Small stepping motors drive a mantel clock's hands and its ornament. This is their turning part. Datum: the rear face of the bearing plate, z rearward.
- It carries a ferrite ring magnet: 6 mm outside, 2 mm bore, 2 mm thick, brittle.
- The magnet works between steel poles at z 1.2 to 2.2, which come no closer than 3.9 mm to the axis.
- Front bearing: a 1.28 mm hole through the plate, 1.5 mm thick.
- Rear bearing: a fixed pin, 1.2 mm thick, from a shoulder at z 5.45 to its tip at z 3.65.
- It drives a wheel at z 3.7 to 4.7, 12 mm away, four times slower: 48 teeth, module 0.4, 20°, profile shift -0.5.
- End play 0.3 mm in all.
- It makes half a turn in 47 ms, up to twice a second, with some 20 µN m to spare.
- Two per clock, 12,000 a year.

With so little torque, friction and inertia have to be small, so pivot, pinion and magnet seat are one acetal moulding that runs without oil. A press fit could crack the ferrite. I mould the acetal through the magnet's bore instead, and it holds the ring from both sides: by the pinion behind and by a 3.4 mm collar in front.

The magnet lies at z 0.7 to 2.7, so its middle is level with the middle of the poles and it isn't pulled endwise.

A ratio of four gives 12 teeth. At 20° so few teeth would be undercut; a shift of +0.5 prevents that and matches the wheel. The pinion runs from z 2.7 to 5.3, longer than the wheel is thick, so end play can't part them.

In front is a pivot of 1.2 mm. At the rear a 1.28 mm socket inside the pinion takes the fixed pin, which keeps the part short. Shoulders leave 0.15 mm at each end, and funnel and chamfer help blind assembly.

The part in CadQuery (millimetres):

```python
"""Rotor. Moulded through its magnet, which it holds from both sides; z = 0 is the magnet's rear face."""

from math import acos, cos, degrees, pi, radians, sin, tan
import cadquery as cq

PLATE_Z = 7.6
PLATE_T = 1.5
ROTOR_TOP = 14.4
SHAKE = 0.15
PLATE_TOP = PLATE_Z + PLATE_T
ROTOR_Z = 11.8
PIVOT_D = 1.2
PIVOT_L = 1.8
PLAY = 0.08
LEAD_IN = 0.2
PIVOT_HOLE = PIVOT_D + PLAY
SOCKET_L = PIVOT_L + 2 * SHAKE
MAGNET_BORE = 2
MAGNET_H = 2
ROTOR_COLLAR = 3.4
ROTOR_MESH = (12, 48, 12)
ROTOR_DIR = -10
PRESSURE, SHIFT, THINNING = radians(20), 0.5, 0.12


def polar(r, angle):
    return r * cos(radians(angle)), r * sin(radians(angle))


def gear(teeth, module, shift, addendum, first):
    """Involute teeth; the first one points along the angle first."""
    base, root, tip = (module * r for r in (teeth / 2 * cos(PRESSURE), teeth / 2 + shift - 1.25, teeth / 2 + shift + addendum))

    def flank(r, middle, side):
        a = acos(min(base / r, 1))
        half = (pi / 2 + 2 * shift * tan(PRESSURE) - THINNING) / teeth + tan(PRESSURE) - PRESSURE - tan(a) + a
        return polar(r, middle + side * degrees(half))

    mid = (base + tip) / 2
    outline = cq.Workplane("XY").moveTo(*flank(root, first, -1))
    for k in range(teeth):
        angle = first + k * 360 / teeth
        if k:
            outline = outline.lineTo(*flank(root, angle, -1))
        outline = (
            outline.lineTo(*flank(base, angle, -1))
            .threePointArc(flank(mid, angle, -1), flank(tip, angle, -1))
            .lineTo(*flank(tip, angle, 1))
            .threePointArc(flank(mid, angle, 1), flank(base, angle, 1))
            .lineTo(*flank(root, angle, 1))
        )
    return outline.close()


def pinion(mesh, toward):
    """A mesh's small gear, with a tooth toward its mate."""
    return gear(mesh[0], 2 * mesh[2] / (mesh[0] + mesh[1]), SHIFT, 0.8, toward)


low, high = PLATE_TOP + SHAKE - ROTOR_Z, ROTOR_TOP - ROTOR_Z

result = (
    pinion(ROTOR_MESH, ROTOR_DIR + 180)
    .extrude(high)
    # magnet seat
    .faces("<Z").workplane()
    .circle(MAGNET_BORE / 2).extrude(MAGNET_H)
    # collar
    .faces("<Z").workplane()
    .circle(ROTOR_COLLAR / 2).extrude(-MAGNET_H - low)
    # pivot with a lead-in
    .faces("<Z").workplane()
    .circle(PIVOT_D / 2).extrude(PIVOT_L)
    .faces("<Z").chamfer(LEAD_IN)
    # a pivot's hole, with a funnel
    .faces(">Z").workplane()
    .cskHole(PIVOT_HOLE, PIVOT_HOLE + 2 * LEAD_IN, 90, SOCKET_L)
)
```
